Joins a prosthetic foot's blade to the leg. Datum: top of the dome, on the vertical axis.

- **Leg:** a hollow receiver sits on a dome of 30 mm radius.
- **Pyramid, from above:** flange 0.3 mm below datum; plug 22.46 mm across, 6.5 mm long; then a 15.85 mm square, its corners rounded to 3.9 mm, 11 mm long. Retaining compound fills the play round both. An M10 × 16 screw, head 17.5 × 5.5 mm, holds it from below and needs 10 mm of thread in it.
- **Blade, below:** its lined face crosses the axis 32 mm down and falls 25° toward the toe.
- **Two M8 bolts from the blade:** 28 mm apart, 14 mm behind the axis along the slope, reaching 13.5 mm past that face. Sleeves of 9.95 mm round them stand 1.7 mm proud.
- **Load:** up to 294 N m toward the toe each step, 625 N m once. The blade must not be notched.
- **Room:** 49 mm wide, 50 mm ahead, 34 mm behind.
- Wet, salty shoe; light weight matters. 1,500 a year.

The block must be light and strong, so it is 7075-T6, turned as a bell and milled from flat bar, then anodised.

The sides are cut to 46 mm at the axis. A pocket open to the front removes metal ahead of the collar, leaving 2 mm cheeks and, at the thinnest, about 2 mm over the seat. The seat is flat to 25 mm ahead, then curls up in a 140 mm radius, so the bending blade rolls onto it. That bearing line lies under the solid metal behind the pocket.

The socket has a 22.5 mm bore and a 16 mm square. The bore is 0.5 mm deeper than the plug, so the square's end seats first. A 6 mm web below it takes the screw's clamp, and an 18.5 mm counterbore sinks the head.

Two seats of 10 mm, 2 mm deep, locate the sleeves. The M8 threads behind them run 14 mm, past the bolts' tips.

The part in build123d (millimetres):

```python
"""Ankle block."""

from math import radians, sqrt, tan
from build123d import *

HEEL_RISE = 10
BUILD_HEIGHT = 73
DOME_TOP = HEEL_RISE + BUILD_HEIGHT
SLOPE = 25  # of the rear blade
SEAT_Z = 50.5  # where the blade's upper face crosses the pyramid's axis; like DOME_TOP, up from under the ball of the foot
DOME_R = 30  # sphere for a standard four-screw pyramid receiver
COLLAR_D, COLLAR_EDGE_R, COLLAR_ROOT_R = 44, 1, 1.5
BELL_D, BELL_R, BELL_Z, BELL_BOTTOM = 93, 27.5, -42.5, -54  # its flank is an arc about level BELL_Z
BLOCK_W, BLOCK_TAPER = 46, 1.3  # width at the axis; degrees a side
BLOCK_TAIL_Y, BLOCK_TAIL_R, BLOCK_CORNER_R = 28, 45, 10  # behind the collar
BLOCK_EDGE_R = 0.8
POCKET_WALL, POCKET_Y, POCKET_Z = 2, -25, -42
POCKET_CORNER_R, POCKET_FLOOR_R, POCKET_RIM_R = 5.5, 1.5, 0.4
NOSE_S, NOSE_R = -25, 140  # the seat curls up from here: the bent blade bears under the pocket's wall
MOUTH_D, MOUTH_R = 24, 0.4  # of the chamfer round the pyramid
LEAD_IN, EDGE_BREAK = 0.5, 0.3
PYRAMID_Z = -0.3  # in the block
PLUG_D = 22.5
PLUG_L = 6.5
PLUG_GAP = 0.5
KEY_AF = 16
KEY_L = 11
KEY_R = 4
CENTRE_HOLE_D, CENTRE_CBORE_D, CENTRE_GRIP = 10.5, 18.5, 6
BLADE_THREAD = dict(d=8, tap_l=14, drill_d=6.8, drill_l=16)  # in the block, from the sleeve's seat on
BOLT_SPAN = 28
BOLT_S = 14
DRILL_POINT, THREAD_SINK = 140, 0.2
SLEEVE_D = 10
SLEEVE_SEAT_L = 2
LINER_T = 0.5
seat = Pos(0, 0, SEAT_Z) * Rot(SLOPE, 0, 0)
crown = Pos(0, 0, DOME_TOP)
block_seat = Plane(crown.inverse() * seat * Pos(0, 0, LINER_T))
STANDING, HANGING = ((Align.CENTER, Align.CENTER, end) for end in (Align.MIN, Align.MAX))
BOLTS = [(side * BOLT_SPAN / 2, BOLT_S) for side in (-1, 1)]
KEY_END_Z = -PLUG_L - KEY_L  # on the pyramid
BORE_FLOOR_Z, SOCKET_FLOOR_Z = PYRAMID_Z - PLUG_L - PLUG_GAP, PYRAMID_Z + KEY_END_Z
CENTRE_SEAT_Z = SOCKET_FLOOR_Z - CENTRE_GRIP


def corner(sketch, x, y):
    return sketch.vertices().sort_by_distance((x, y, 0))[0]


def round_tail(plan, tail_y, tail_r, corner_r):
    """Ends the outline that is being sketched in an arc through tail_y, blended into both sides."""
    with BuildSketch(mode=Mode.PRIVATE) as scrap:
        with Locations((0, tail_y - tail_r)):
            Rectangle(3 * tail_r, 2 * tail_r, align=(Align.CENTER, Align.MIN))
            Circle(tail_r, mode=Mode.SUBTRACT)
    add(scrap.sketch, mode=Mode.SUBTRACT)
    fillet(plan.vertices().sort_by(Axis.Y)[-2:], corner_r)


def tapped_hole(d, tap_l, drill_d, drill_l):
    """A blind thread with its countersink and the drill's point, from z = 0 upward."""
    point = drill_d / 2 / tan(radians(DRILL_POINT / 2))
    with BuildPart(mode=Mode.PRIVATE) as hole:
        with BuildSketch(Plane.XZ):
            Polygon((0, 0), (d / 2 + THREAD_SINK, 0), (d / 2, THREAD_SINK), (d / 2, tap_l), (drill_d / 2, tap_l),
                    (drill_d / 2, drill_l), (0, drill_l + point), align=None)
        revolve(axis=Axis.Z)
    return hole.part


def bell_section():
    """Half section of the turned outside: dome, collar and bell."""
    collar_r, shoulder_z = COLLAR_D / 2, BELL_Z + BELL_R
    with BuildSketch(mode=Mode.PRIVATE) as section:
        with Locations((0, -sqrt(DOME_R**2 - (MOUTH_D / 2) ** 2))):
            Circle(DOME_R)
        with Locations((0, BELL_BOTTOM)):
            Rectangle(collar_r, -BELL_BOTTOM, align=Align.MIN, mode=Mode.INTERSECT)
        with BuildLine():
            flank = CenterArc((BELL_D / 2 - BELL_R, BELL_Z), BELL_R, 0, 90)
            Polyline(flank @ 1, (0, shoulder_z), (0, BELL_BOTTOM), (BELL_D / 2, BELL_BOTTOM), flank @ 0)
        make_face()
        fillet(corner(section, collar_r, shoulder_z), COLLAR_ROOT_R)
        fillet(corner(section, collar_r, 0), COLLAR_EDGE_R)
    return section.sketch


def socket_profile():
    """Radius and level down the chamfer and the bore for the pyramid's plug."""
    mouth, bore = MOUTH_D / 2, PLUG_D / 2
    return [(mouth, 0), (bore, bore - mouth), (bore, BORE_FLOOR_Z)]


def tapered_strip(width, rear_y):
    """Corners of a strip from beyond the block's nose back to rear_y, width wide at the axis."""
    right = [(width / 2 - y * tan(radians(BLOCK_TAPER)), y) for y in (-BELL_D / 2 - 2, rear_y)]
    return right + [(-x, y) for x, y in reversed(right)]


def block_plan():
    with BuildSketch(mode=Mode.PRIVATE) as plan:
        Polygon(*tapered_strip(BLOCK_W, BLOCK_TAIL_Y + 1), align=None)
        round_tail(plan, BLOCK_TAIL_Y, BLOCK_TAIL_R, BLOCK_CORNER_R)
    return plan.sketch


def pocket_plan():
    with BuildSketch(mode=Mode.PRIVATE) as plan:
        Polygon(*tapered_strip(BLOCK_W - 2 * POCKET_WALL, POCKET_Y), align=None)
        fillet(plan.vertices().sort_by(Axis.Y)[-2:], POCKET_CORNER_R)
    return plan.sketch


bell, plan, pocket_outline, thread = bell_section(), block_plan(), pocket_plan(), tapped_hole(**BLADE_THREAD)
with BuildPart() as pocket:
    extrude(pocket_outline.moved(Pos(0, 0, POCKET_Z)), -POCKET_Z, dir=(0, 0, 1))
    fillet(pocket.edges().group_by(Axis.Z)[0].sort_by(Axis.Y)[1:], POCKET_FLOOR_R)
with BuildPart() as block:
    # Turned bell, its sides and tail cut to follow the blade, its front hollowed between two cheeks
    with BuildSketch(Plane.XZ):
        add(bell)
    revolve(axis=Axis.Z)
    extrude(plan, BELL_D, both=True, mode=Mode.INTERSECT)
    fillet([edge for edge in block.edges(Select.NEW) if edge.center().Z > BELL_BOTTOM + 1], BLOCK_EDGE_R)
    add(pocket.part, mode=Mode.SUBTRACT)
    fillet(block.edges(Select.NEW), POCKET_RIM_R)

    # Sloping seat, curled up at the nose
    with BuildSketch(Plane(block_seat.origin, x_dir=block_seat.y_dir, z_dir=block_seat.x_dir)):
        with BuildLine():
            nose = CenterArc((NOSE_S, NOSE_R), NOSE_R, -90, -SLOPE)
            Polyline(nose @ 1, ((nose @ 1).X, -BELL_D), (BELL_D, -BELL_D), (BELL_D, 0), nose @ 0)
        make_face()
    extrude(amount=BELL_D, both=True, mode=Mode.SUBTRACT)

    # Socket for the pyramid, and the counterbore for its bolt
    hole, counterbore = CENTRE_HOLE_D / 2, CENTRE_CBORE_D / 2
    with BuildSketch(Plane.XZ):
        Polygon((0, 0), *socket_profile(), (hole, BORE_FLOOR_Z), (hole, CENTRE_SEAT_Z),
                (counterbore, CENTRE_SEAT_Z), (counterbore, BELL_BOTTOM), (0, BELL_BOTTOM), align=None)
    revolve(axis=Axis.Z, mode=Mode.SUBTRACT)
    fillet(block.edges().group_by(Axis.Z)[-1], MOUTH_R)
    with BuildSketch(Plane.XY.offset(BORE_FLOOR_Z)):
        RectangleRounded(KEY_AF, KEY_AF, KEY_R)
    extrude(amount=SOCKET_FLOOR_Z - BORE_FLOOR_Z, mode=Mode.SUBTRACT)
    chamfer(block.edges(Select.LAST).group_by(Axis.Z)[-1], LEAD_IN)

    # Seats for the sleeves, and the threads behind them
    with Locations(block_seat), Locations(*BOLTS):
        Cone(SLEEVE_D / 2 + EDGE_BREAK, SLEEVE_D / 2, EDGE_BREAK, align=STANDING, mode=Mode.SUBTRACT)
        Cylinder(SLEEVE_D / 2, SLEEVE_SEAT_L, align=STANDING, mode=Mode.SUBTRACT)
        with Locations((0, 0, SLEEVE_SEAT_L)):
            add(thread, mode=Mode.SUBTRACT)

result = block.part
```
